Two side plates carry a robot's head above its mast, and they stand further apart than the mast is wide. Fill the gap on each side, so that the screws can be pulled tight without bending the plates.

The mast is a 25.4 mm square profile with a T-slot in each side face. The side plates' inner faces are 18.7 mm from the mast's middle plane. On each side two M6 screws pass through plate and gap into nuts in the slot, 8 and 33.4 mm below the mast's top. The side plates reach 48 mm below the top.

The head weighs 0.75 kg and nods and turns slowly. Indoor use; ten pieces a year.

The gap is 18.7 - 12.7 = 6 mm, so the part is a plain pad of 6 mm ABS sheet, laser-cut with its two holes in one pass. The sheet's own thickness sets the distance, and nothing needs machining.

One pad takes both screws. Two loose washers per side would do the same, but they are fiddly to hold in the gap and bear on less of the plate.

The pad is 21 mm wide, inside the mast's 25.4 mm, so it does not show past the edges. It is 49.4 mm long, from 2 mm above the mast's top to 47.4 mm below it, just short of the side plate's end. That spreads the clamping over nearly the whole overlap and keeps the plate from rocking under the head. The 6.6 mm holes clear the M6 screws, and the corners have a 1 mm radius.

The part in build123d (millimetres):

```python
"""Neck spacer. y points up, and y = 0 lies 32 mm above the mast's top; z runs through the pad's thickness."""

from build123d import *

CUT = Mode.SUBTRACT
CLEAR = {2: 2.3, 2.2: 2.5, 2.5: 2.8, 3: 3.4, 4: 4.5, 6: 6.6}  # clearance holes
MAST = 25.4
MAST_HALF = MAST / 2
AX_SIDE_X = 13.5
FRAME_HOLE_Z = 5.2
FRAME_SIDE = AX_SIDE_X + FRAME_HOLE_Z
NECK_SPACER = FRAME_SIDE - MAST_HALF
NECK_BOLTS = (-40, -40 - MAST)


def patch(x0, x1, y0, y1, mode=Mode.ADD, r=0):
    with Locations(((x0 + x1) / 2, (y0 + y1) / 2)):
        if r:
            RectangleRounded(abs(x1 - x0), abs(y1 - y0), r, mode=mode)
        else:
            Rectangle(abs(x1 - x0), abs(y1 - y0), mode=mode)


def spots(d, points, mode=CUT):
    with Locations(*points):
        Circle(d / 2, mode=mode)


with BuildPart() as spacer:
    with BuildSketch():
        patch(-10.5, 10.5, NECK_BOLTS[0] + 10, NECK_BOLTS[1] - 14, r=1)
        spots(CLEAR[6], [(0, y) for y in NECK_BOLTS])
    extrude(amount=NECK_SPACER)

result = spacer.part
```
